A fume duct under a laser cutting table has a hand hole of 560 x 300 mm in its top in every bay, and something must cover it against slag and the spent laser beam, yet come off by hand. The duct is 400 mm wide with a flat top. Between the cross tubes there are 716 mm along it. On one side a girder stands 10 mm from the duct's wall, level with its top; on the other side is an air port whose upper edge lies 35 mm below the top, and slag must not drip into it. Slats hang 130 mm above. The cover will be burnt through in time. The machines take 600 a year, and users will want spares.

This part is consumed, so it should be cheap, thick and loose. I cut and fold it from 4 mm S235 and leave it bare, since paint would only burn.

- Length is 710 mm, which drops between the cross tubes with 3 mm at each end and covers the hand hole by 75 mm at each end.
- On the girder side a lip, 40 mm deep overall, hooks behind the duct. It is 4 mm thick in a 10 mm gap, with 4 mm of play to the duct and 2 mm to the girder, so the shield stays in place without screws.
- On the port side an eave runs out 50 mm and falls 30 mm. Its edge stands 58 mm clear of the duct's wall, so slag drops past the port.
- The weight is 507 x 710 x 4 mm x 7.85 g/cm³ = 11.3 kg, which one person can lift once the slats are out.

CAD program (FreeCAD, mm):

```python
"""Duct shield. Lies over a hand hole, hooked behind the duct; it takes the spent beam, its eave keeps slag from the port, and it is changed like the slats.

Drawn from the floor under the duct's centre line, with x along the duct: the duct's top is at z = 370, the port lies toward +y and the girder toward -y."""

import math
import FreeCAD as App
import Part
from FreeCAD import Vector

HEAVY = 4
CROSS_TOP = 520
CROSS_H = 150
SHIELD_L = 710
FUME_W = 400
FUME_ZS = (30, CROSS_TOP - CROSS_H)
DUCT_SHIELD_LIP, DUCT_SHIELD_EAVE = 40, (50, 30)


def bends(shape, z):
    """The edges along the full length of the shield at height z."""
    return [e for e in shape.Edges if abs(e.Length - SHIELD_L) < 1e-3 and abs(e.CenterOfMass.z - z) < 1e-3]


half, top, (reach, fall) = FUME_W / 2 + 2 * HEAVY, FUME_ZS[1] + HEAVY, DUCT_SHIELD_EAVE
slope = math.atan2(fall, reach)

section = [
    # upper side, from the eave to the lip
    (half + reach, top - fall),
    (half, top),
    (-half, top),
    (-half, top - DUCT_SHIELD_LIP),
    # lower side, back to the eave
    (-half + HEAVY, top - DUCT_SHIELD_LIP),
    (-half + HEAVY, top - HEAVY),
    (half - HEAVY * math.tan(slope / 2), top - HEAVY),
    (half + reach - HEAVY * math.sin(slope), top - fall - HEAVY * math.cos(slope)),
]
points = [Vector(-SHIELD_L / 2, y, z) for y, z in section]
shield = Part.Face(Part.makePolygon(points + points[:1])).extrude(Vector(SHIELD_L, 0, 0))

# the inner radius is one thickness
shield = shield.makeFillet(2 * HEAVY, bends(shield, top))
shield = shield.makeFillet(HEAVY, bends(shield, top - HEAVY))

result = shield
Part.show(result)
```
